This is the front wall of a dust hood that hangs from a sander's roof and draws dust from a slot beside a sanding drum.

Datum: underside of the hood's top flange, midway between its two outlets; y towards the rear.

- Outlets: two holes of 97.6 mm at x = ±85, y = 0. The wall must not cover them.
- Flange: 324 mm wide, from y = -65 to 83; the wall is joined to its underside.
- Mouth: 650 mm wide, 881 mm below the datum. Its front edge is at y = -82 and the rear wall's inner face at y = -60.
- A web on the centre line joins both walls from the mouth up to 600 mm above it.
- Suction up to 2 kPa; the slot must stay open.
- Wood dust, indoors; 150 a year.

The wall has to lead a wide slot into two round outlets, so it is a flat sheet that tapers: 650 mm wide at the mouth and 270 mm at the top. The top edge just spans the outlets, whose outer edges lie 133.8 mm from the centre. It stands at y = -52, which leaves about 2 mm to the holes and room for a weld inside the flange's rim.

DC01 sheet 1.21 mm thick is enough because the web halves the free width to 325 mm. Taken as clamped there, the sheet bows about 2 mm under 2 kPa, against a slot of 21 mm. At the full 650 mm it would have a sixteenth of that bending stiffness, too little to rely on for the slot.

It is laser-cut, needs no fold, and is welded to the flange, ends and web, then painted with them.

The part in build123d (millimetres):

```python
"""Second hood front, drawn where it stands in the sander: the brief's datum lies at (0, 609, 1966.2), with z up."""

import math
from build123d import *

THIN = 1.21
STOUT = 1.9
FRONT_Y = 130
REAR_Y = 1100
ROOF_Z = 1970
FRAME_TOP = ROOF_Z - STOUT
HOOD_MOUTH_HALF, HOOD_MOUTH_Z, HOOD_KNEE_Z = 325, 1085, 1898
HOOD_TOP = FRAME_TOP - STOUT
HOODS = [dict(front=(186, 244), rear=(308, 257, 269), outlet=247, top_half=145), dict(front=(557, 527), rear=(678, 611, 549), outlet=609, top_half=135)]  # y from the roof down


def start(axis, span):
    """The sketch plane from which a feature runs over its span."""
    return {"X": Plane.YZ.offset(min(span)), "Y": Plane.XZ.offset(-max(span)), "Z": Plane.XY.offset(min(span))}[axis]


def about(half, middle=0):
    return middle - half, middle + half


def outline(corners):
    """A face from corners (u, v), or (u, v, radius) where rounded."""
    points, stops, edges = [Vector(*c[:2]) for c in corners], [], []
    for k, (corner, p) in enumerate(zip(corners, points)):
        if len(corner) == 2:
            stops.append((p, p))
            continue
        a, b = (points[k - 1] - p).normalized(), (points[(k + 1) % len(points)] - p).normalized()
        half, radius = math.acos(a.dot(b)) / 2, corner[2]
        stops.append((p + a * (radius / math.tan(half)), p + b * (radius / math.tan(half))))
        edges.append(Edge.make_three_point_arc(stops[-1][0], p + (a + b).normalized() * (radius / math.sin(half) - radius), stops[-1][1]))
    edges += [Edge.make_line(p[1], q[0]) for p, q in zip(stops, stops[1:] + stops[:1]) if (p[1] - q[0]).length > 1e-6]
    return Face(Wire.combine(edges)[0])


def pad(axis, face, span, mode=Mode.ADD):
    plane = start(axis, span)
    extrude(plane * face, amount=abs(span[1] - span[0]), dir=plane.z_dir, mode=mode)


def prism(axis, corners, span, mode=Mode.ADD):
    pad(axis, outline(corners), span, mode)


def folded(axis, line, thickness, span, radius=None):
    """Sheet bent along a line of corners. The metal lies left of the line; the inner radius is one thickness unless given."""
    points, near, far, radius = [Vector(*p) for p in line], [], [], radius or thickness
    ways = [(q - p).normalized() for p, q in zip(points, points[1:])]
    for p, a, b in zip(points, ways[:1] + ways, ways + ways[-1:]):
        q = p + Vector(-(a + b).Y, (a + b).X) * (thickness / (1 + a.dot(b)))
        turn = a.cross(b).Z
        radii = [(), ()] if abs(turn) < 1e-9 else [(radius + thickness,), (radius,)][:: 1 if turn > 0 else -1]
        near.append((p.X, p.Y, *radii[0]))
        far.append((q.X, q.Y, *radii[1]))
    prism(axis, near + far[::-1], span)


def hood_lines(hood):
    return list(zip(hood["front"], (HOOD_TOP, HOOD_MOUTH_Z))), list(zip(hood["rear"], (HOOD_TOP, HOOD_KNEE_Z, HOOD_MOUTH_Z)))


hood = HOODS[1]
face = 0

with BuildPart() as part:
    folded("X", hood_lines(hood)[face], THIN, about(HOOD_MOUTH_HALF))
    prism("Y", [(-HOOD_MOUTH_HALF, HOOD_MOUTH_Z), (HOOD_MOUTH_HALF, HOOD_MOUTH_Z), (hood["top_half"], HOOD_TOP), (-hood["top_half"], HOOD_TOP)], (FRONT_Y, REAR_Y), Mode.INTERSECT)

result = part.part
```
